A reading robot for small children has an infrared depth camera low in its front. It needs a window that hides the camera and keeps fingers off the lenses.

- Seat: a round pocket, 88.4 mm in diameter and 1.7 mm deep, in the floor of a dished recess. The recess's rim lies 17 mm above that floor at both sides, and about 12 mm at the top.
- The window must stay below the rim's sides, so that a flat wall hits the rim first.
- Behind it sit a projector and a lens, 12 mm each, 9 mm to either side of the centre. A wall 2 mm thick stands between them and keeps the projector's light from the lens. Its curved top follows the window's inside, and rises to 9.2 mm above the recess's floor in the middle; the window must clear it.
- It must pass infrared and look black.
- It must distort the camera's view as little as possible.
- No screws may show. 30 a year.

The window has to be black to the eye and clear to infrared, and infrared-passing acrylic sheet is both. Sheet 2 mm thick is formed hot over a smooth tool, and the rim is routed to 88 mm. Polished sheet keeps its optical surface on the outside, which a printed part would not have. The inside lies on the tool and can take its marks, so the tool is polished too, and the camera is tried behind the first window before more are formed.

A shallow dome is stiffer under a finger than a flat disc of the same thickness. Its outer radius is 93.5 mm and its inner 91.5 mm, so the wall is even and bends the camera's rays little. The two lenses look through it near the middle, where it lies almost square to their view.

The dome is 13 mm high. On 0.2 mm of glue in the pocket its top stands 11.5 mm above the recess's floor, 5.5 mm below the rim's sides. Its inside peaks 9.5 mm above that floor, 0.3 mm clear of the wall between projector and lens. The outside of its edge is a plain cylinder, 2 mm high. The lower 1.5 mm of it is glued into the pocket with 0.2 mm all round, so no screw shows.

The part in build123d (millimetres):

```python
"""Dome. Formed from cast acrylic that is black to the eye and clear to infrared.

z = 0 is the underside of its edge, 1.5 mm below the recess's floor; z points out of the recess.
"""

import math
from build123d import *

DOME_D = 88
DOME_RISE = 11
DOME_T = 2
UP = (Align.CENTER, Align.CENTER, Align.MIN)
CUT, KEEP = Mode.SUBTRACT, Mode.INTERSECT


def pins(places, d, z0, z1, mode=Mode.ADD, on=Plane.XY):
    """Round bosses or holes from z0 to z1, at places on a plane."""
    with Locations(*[on.location * Pos(x, y, min(z0, z1)) for x, y in places]):
        Cylinder(d / 2, abs(z1 - z0), align=UP, mode=mode)


def rod(d, z0, z1, mode=Mode.ADD, on=Plane.XY):
    pins([(0, 0)], d, z0, z1, mode, on)


DOME_R = (DOME_D ** 2 / 4 + DOME_RISE ** 2) / (2 * DOME_RISE)


def dome_body(inset=0, below=0):
    """The dome's skin, or a surface inset under it, down to a depth under its seat."""
    top, radius = DOME_RISE + DOME_T - inset, DOME_R - inset
    with BuildPart() as dome:
        with BuildSketch(Plane.XZ):
            with BuildLine():
                crown = TangentArc((0, top), (math.sqrt(radius ** 2 - (radius - top - below) ** 2), -below), tangent=(1, 0))
                Polyline(crown @ 1, (0, -below), crown @ 0)
            make_face()
        revolve(axis=Axis.Z)
    return dome.part


with BuildPart() as dome:
    add(dome_body())
    add(dome_body(DOME_T), mode=CUT)
    rod(DOME_D, 0, DOME_D, KEEP)

result = dome.part
```
